A small slide switch sits inside a toy's back, and the owner needs something to push. Heights are from the inner face of the skin, outward positive.

The skin is 1.3 mm thick here, at the bottom of a sunk panel; the toy's outer surface is at 2.6 mm. A slot of 7.0 x 4.6 mm goes through it. The switch's slider is 2.0 x 1.6 mm, its tip at 0.6 mm, and it moves 1 mm to either side of the slot's centre, along the slot. The switch's body starts at −1.4 mm.

The toy also runs on its back, so the floor mustn't touch this piece. No hair or crumbs through the slot, please, and it can't fall out. 50,000 a year.

A knob on a wider plate, moulded in ABS as one piece, answers both wishes: the plate can't pass the slot, and it covers it against crumbs and most hair.

Only 1.4 mm is free between skin and switch. The plate is 1.1 mm thick and keeps 0.3 mm of play in all. It measures 10.6 x 6.2 mm, so at either end of the travel it still overlaps the slot by 0.8 mm all round.

The knob is 4.2 x 3.8 mm and clears the slot by 0.4 mm at both ends, so the switch's own stops end the movement. With the plate against the skin, it stands 0.9 mm above the panel, enough for a fingertip, and 0.4 mm below the toy's outer surface. Two grooves across its top give grip. A pocket underneath takes the slider with 0.1 mm a side.

The model, in FreeCAD:

```python
"""Switch cap. A ridged knob on a plate that slides under the back's skin; z = 0 is the plate's sliding face.
The knob points to -z, so outward is negative here."""

import FreeCAD as App
import Part
from FreeCAD import Vector

PLAY = 0.1
SWITCH_TRAVEL = 2
SLIDER = (2, 1.6, 2)
KNOB_L, KNOB_W, KNOB_H, KNOB_PLAY, CAP_T = 4.2, 3.8, 2.2, 0.4, 1.1


def slab(x0, x1, y0, y1, start, end, radius=0):
    """The rectangle drawn straight from z = start to z = end, with its corners rounded."""
    box = Part.makeBox(x1 - x0, y1 - y0, end - start, Vector(x0, y0, start))
    if radius:
        upright = [e for e in box.Edges if abs(e.CenterOfMass.z - (start + end) / 2) < 1e-6]
        box = box.makeFillet(radius, upright)
    return box


long, wide = KNOB_L / 2 + SWITCH_TRAVEL + 3 * KNOB_PLAY, KNOB_W / 2 + 3 * KNOB_PLAY
plate = slab(-long, long, -wide, wide, 0, CAP_T, 1)
knob = slab(-KNOB_L / 2, KNOB_L / 2, -KNOB_W / 2, KNOB_W / 2, -KNOB_H, 0, 0.5)
cap = plate.fuse(knob).removeSplitter()

for x in (-1.3 / 2, 1.3 / 2):
    groove = Part.makeCylinder(0.25, KNOB_W + 1, Vector(x, -(KNOB_W + 1) / 2, -KNOB_H), Vector(0, 1, 0))
    cap = cap.cut(groove)

pocket = slab(-SLIDER[0] / 2 - PLAY, SLIDER[0] / 2 + PLAY, -SLIDER[1] / 2 - PLAY, SLIDER[1] / 2 + PLAY, -1, CAP_T)
cap = cap.cut(pocket)

result = cap.removeSplitter()
Part.show(result)
```
